A drone's battery dome locks by itself when pressed down. A sprung pin on the body must catch this part, which belongs to the dome. Datum: the dome's axis, r outward, z up from the body's top plate.

- Pin: 5 mm in diameter, horizontal, at z = 19. It points inward from a housing whose face is at r = 165, and reaches r = 160. It can be pushed back 5 mm with 6 to 15 N.
- The dome is ABS. Its inside is a sphere of 180.4 mm radius, centred at z = 24; nothing may pierce it.
- The dome comes straight down. The pin must retreat without being touched, and be pulled by hand for release.
- The dome weighs 0.4 kg and must stay on in a 3 g shock.
- Outdoors.
- 400 a year.

The bevel decides this one. The pin's tip waits at r = 160, so the tongue's lower end must pass inside that and then push outward.

The leg is 6 mm thick, from r = 158.5 to 164.5, and clears the housing by 0.5 mm. Its tip is a 1 mm land that ends at r = 159.5, half a millimetre inside the pin. From there a bevel rises 9 mm while moving out 5 mm. It drives the pin back by 4.5 of its 5 mm, at a slope steep enough for a light push. A 6 mm hole then lets the pin spring 4.5 mm in. At 3 g the dome pulls with 12 N, about 0.5 MPa on the hole if one catch takes it all.

The tip stops 4 mm above the plate. At the top a block 14 mm wide and high reaches out to the dome, curved to fit and bonded. I mill it from ABS, so it bonds like the dome itself. A 4.2 mm fillet joins leg and block.

The part in CadQuery (millimetres):

```python
"""Catch tongue. The origin is at r = 155.5, z = 43, with x outward and z up.
POST_TOP and the constants that end in _Z count from 434 mm below the top plate."""

from math import sqrt
import cadquery as cq

DOME_R = 182
DOME_WALL = 1.6
DOME_RIM_Z = 468
DOME_SUNK = 10
POST_R = 155.5
POST_TOP = 477
DOME_LUG_W, DOME_LUG_H = 14, 14
CATCH_R = 165
CATCH_Z = 453
CATCH_GAP = 0.5
TONGUE_T, TONGUE_TIP_Z, TONGUE_LAND, TONGUE_BEVEL, TONGUE_HOLE = 6, 438, 1, 9, 6
TONGUE_FILLET = 4.2


def dome_lug_x(z):
    """The x of the lug's outer end, where its sides meet the inside of the dome."""
    r = sqrt((DOME_R - DOME_WALL) ** 2 - (DOME_LUG_W / 2) ** 2)
    return sqrt(r**2 - (z - (DOME_RIM_Z - DOME_SUNK - POST_TOP)) ** 2) - POST_R


TONGUE_X = CATCH_R - CATCH_GAP - POST_R  # its outer face


def catch_tongue_outline():
    """A lug's outline with a leg that hangs from it."""
    inner, tip = TONGUE_X - TONGUE_T, TONGUE_TIP_Z - POST_TOP
    return (
        cq.Workplane("XZ")
        .moveTo(inner, tip)
        .lineTo(inner + TONGUE_LAND, tip)
        .lineTo(TONGUE_X, tip + TONGUE_BEVEL)
        .lineTo(TONGUE_X, -TONGUE_FILLET)
        .tangentArcPoint((TONGUE_X + TONGUE_FILLET, 0), relative=False)
        .lineTo(dome_lug_x(0), 0)
        .threePointArc(
            (dome_lug_x(DOME_LUG_H / 2), DOME_LUG_H / 2),
            (dome_lug_x(DOME_LUG_H), DOME_LUG_H),
        )
        .lineTo(inner, DOME_LUG_H)
        .close()
    )


def make_catch_tongue():
    """Bonded in with the dome in its place on the body and the pin in the hole."""
    hole = (
        cq.Workplane("YZ")
        .center(0, CATCH_Z - POST_TOP)
        .circle(TONGUE_HOLE / 2)
        .extrude(TONGUE_X)
    )
    return catch_tongue_outline().extrude(DOME_LUG_W / 2, both=True).cut(hole)


result = make_catch_tongue()
```
